- A hollow stand that lifts a servo motor's power receptacle off the frame and houses the folded leads.
- Datum: the frame's flat, z = 0, under the receptacle's middle; y runs to the motor's rear.
- Frame: M3 threads at (±14.5, ±6), which take 6 mm of screw. Lead opening 22 x 8 mm, middle at y = 14.6. Earth screw at (-15, -20.5).
- Receptacle: flange 41.3 mm square, seat at z = 27.8, with a rubber gasket between them, squeezed to 0.8 mm. Barrel 31.8 mm, 8 mm deep. Four M3 screws 31.8 mm apart enter 4 mm.
- Four leads of 2.4 mm need bends of 7.2 mm radius.
- Room: the frame ends at y = 24.5; grooves begin at x = ±29.5; a label begins at y = -40.5.
- Load: a hand's pull on the plug. Coolant spray, IP67.
- Yearly need: 10,000.

The frame's threads lie under the receptacle, so I screw the stand down from inside, through the receptacle's own hole. None of these four screws then breaks the outside, and their heads stay dry.

It is a pressure die casting in A380, with flanks that lean in from a 51 x 54 mm foot to a 42 mm square top. Two 4 mm feet inside take the screws. A well above them lets the driver down. The price is a narrow seat: beside the wells, only 2.2 mm of the receptacle's flange has metal under it.

The rim is 5 mm wide and carries a 1.5 mm O-ring in a groove 2.1 mm wide and 1.15 mm deep. It encloses the lead opening and the earth screw.

Bosses 8.5 mm deep under the top keep the receptacle's threads blind. The rest is left hollow for the leads' bends.

CAD program (CadQuery, mm):

```python
"""Pedestal."""

import math
import cadquery as cq

STOCK = 0.5
GASKET_GAP = 0.8
TAP_DRILL = {3: 2.5, 4: 3.3, 5: 4.2, 10: 8.5, 12: 10.2}
CLEARANCE = {3: 3.4, 4: 4.5, 5: 5.5}
PITCH = {3: 0.5, 4: 0.7, 5: 0.8, 10: 1.5, 12: 1.75}
DRILL_POINT = 140
FRAME_HALF = 89
GROOVE_W = 2.1
GROOVE_DEPTH = 1.15
SEAL_BEND = 4.5
POWER_HOLES = 31.8
POWER_BARREL = 31.8
POWER_REACH = 140
SHELL_FLANGE_T = 3.2
SHELL_H = 22.4
SHELL_SCREW_L = 8
PEDESTAL_H = POWER_REACH - SHELL_H - GASKET_GAP - FRAME_HALF
PEDESTAL_W, PEDESTAL_REAR, PEDESTAL_FRONT, PEDESTAL_TOP, PEDESTAL_KNEE, KNEE_INSET, PEDESTAL_R = 51, 23.5, 30.5, 42, 10, 0.3, 3
KNEE_BLEND = 6
PEDESTAL_RIM, PEDESTAL_WALL, PEDESTAL_TOP_T, PEDESTAL_BOSS, PEDESTAL_BOSS_H = 5, 3.7, 3, 6.6, 8.5  # the rim sits on the frame, with an O-ring in its middle
PEDESTAL_SCREW_X = 14.5
PEDESTAL_SCREW_Y = 6
PEDESTAL_FOOT_T, PEDESTAL_FOOT_W, PEDESTAL_WELL = 4, 8.8, 6.6


def hole_depths(thread, engaged):
    """Depths of thread and drill for a screw that goes in so far."""
    return round(engaged + 1.6 * PITCH[thread], 1), round(engaged + 3.2 * PITCH[thread], 1)


def tapped(thread, engaged):
    """A blind hole from z = 0 downward, with the drill's point and its thread at the major diameter."""
    thread_depth, depth = hole_depths(thread, engaged)
    d = TAP_DRILL[thread]
    point = d / 2 / math.tan(math.radians(DRILL_POINT / 2))
    return (
        cq.Workplane("XZ")
        .polyline([
            (0, 0),
            (thread / 2, 0),
            (thread / 2, -thread_depth),
            (d / 2, -thread_depth),
            (d / 2, -depth),
            (0, -depth - point),
        ])
        .close()
        .revolve(360, (0, 0, 0), (0, 1, 0))
    )


def drafted(width, length, corner, height, draft=0):
    """A block that stands on z = 0 and narrows upward."""
    profile = cq.Sketch().rect(width, length).vertices().fillet(corner)
    return cq.Workplane("XY").placeSketch(profile).extrude(height, taper=draft)


def slab(bottom, top):
    """Everything between two heights."""
    return (
        cq.Workplane("XY", origin=(0, 0, bottom))
        .box(4 * PEDESTAL_W, 4 * PEDESTAL_W, top - bottom, centered=(True, True, False))
    )


PEDESTAL_SCREWS = [(a * PEDESTAL_SCREW_X, b * PEDESTAL_SCREW_Y) for a in (1, -1) for b in (1, -1)]
POWER_SCREWS = [(x * POWER_HOLES / 2, y * POWER_HOLES / 2) for x, y in ((1, 1), (-1, 1), (-1, -1), (1, -1))]
SHELL_ENGAGED = SHELL_SCREW_L - SHELL_FLANGE_T - GASKET_GAP


def pedestal_block(foot_inset, knee_inset, top_inset, corner):
    """Upright to the knee, then leaning in to the top."""
    def flank(base, way):
        knee, top = base - knee_inset, PEDESTAL_TOP / 2 - top_inset
        lean = (knee - top) / (PEDESTAL_H - PEDESTAL_KNEE)
        points = [(base - foot_inset, -STOCK), (knee, PEDESTAL_KNEE), (top - lean * STOCK, PEDESTAL_H + STOCK)]
        return [(way * x, z) for x, z in points[::way]]

    def prism(plane, right, left):
        points = flank(right, 1) + flank(left, -1)
        profile = cq.Sketch().polygon([*points, points[0]]).vertices(">>Y[1]").fillet(KNEE_BLEND)
        return cq.Workplane(plane).workplane(offset=-PEDESTAL_W).placeSketch(profile).extrude(2 * PEDESTAL_W)

    return (
        prism("XZ", PEDESTAL_W / 2, PEDESTAL_W / 2)
        .intersect(prism("YZ", PEDESTAL_REAR, PEDESTAL_FRONT))
        .edges()
        .filter(lambda e: abs(e.endPoint().z - e.startPoint().z) > 0.01)
        .fillet(corner)
    )


def seal_groove():
    """The O-ring groove in the rim, from z = 0 upward."""
    width, length = PEDESTAL_W - PEDESTAL_RIM, PEDESTAL_REAR + PEDESTAL_FRONT - PEDESTAL_RIM
    outer = drafted(width + GROOVE_W, length + GROOVE_W, SEAL_BEND + GROOVE_W / 2, GROOVE_DEPTH)
    inner = drafted(width - GROOVE_W, length - GROOVE_W, SEAL_BEND - GROOVE_W / 2, GROOVE_DEPTH)
    return outer.cut(inner).translate((0, (PEDESTAL_REAR - PEDESTAL_FRONT) / 2, 0))


def pedestal_opening():
    """The receptacle's hole, with a well down to each foot's two screws."""
    height = PEDESTAL_H + STOCK - PEDESTAL_FOOT_T
    barrel = cq.Solid.makeCone(POWER_BARREL / 2 - 0.3, POWER_BARREL / 2 + 0.6, height)
    return (
        drafted(2 * PEDESTAL_SCREW_X + PEDESTAL_WELL, 2 * PEDESTAL_SCREW_Y + PEDESTAL_WELL, PEDESTAL_WELL / 2, height, -1.5)
        .union(cq.Workplane(obj=barrel))
        .faces("<Z")
        .edges()
        .fillet(0.5)
        .translate((0, 0, PEDESTAL_FOOT_T))
    )


def pedestal_room():
    room = pedestal_block(PEDESTAL_RIM, PEDESTAL_RIM + 2 * KNEE_INSET, PEDESTAL_WALL, PEDESTAL_R / 2)
    room = room.intersect(slab(-2 * STOCK, PEDESTAL_H - PEDESTAL_TOP_T))
    # bosses for the receptacle's screws, and a foot on each side
    boss = (
        drafted(20, PEDESTAL_BOSS, PEDESTAL_BOSS / 2 - 0.1, PEDESTAL_BOSS_H, 2)
        .rotate((0, 0, 0), (1, 0, 0), 180)
        .translate((POWER_HOLES / math.sqrt(2) + 10 - PEDESTAL_BOSS / 2, 0, PEDESTAL_H))
    )
    for angle in (45, 135, 225, 315):
        room = room.cut(boss.rotate((0, 0, 0), (0, 0, 1), angle))
    foot = (
        drafted(22, 2 * PEDESTAL_SCREW_Y + PEDESTAL_FOOT_W + 2, 5.4, PEDESTAL_H + STOCK, 2)
        .rotate((0, 0, 0), (1, 0, 0), 180)
    )
    for side in (1, -1):
        room = room.cut(foot.translate((side * (PEDESTAL_SCREW_X + 10 - PEDESTAL_FOOT_W / 2), 0, PEDESTAL_H)))
    return room


def pedestal_casting():
    return (
        pedestal_block(0, KNEE_INSET, 0, PEDESTAL_R)
        .cut(pedestal_room())
        .cut(pedestal_opening())
    )


pedestal = pedestal_casting().intersect(slab(0, PEDESTAL_H))
for x, y in POWER_SCREWS:
    pedestal = pedestal.cut(tapped(3, SHELL_ENGAGED).translate((x, y, PEDESTAL_H)))
pedestal = pedestal.cut(
    cq.Workplane("XY").pushPoints(PEDESTAL_SCREWS).circle(CLEARANCE[3] / 2).extrude(PEDESTAL_FOOT_T)
)
pedestal = pedestal.cut(seal_groove())

result = pedestal
```
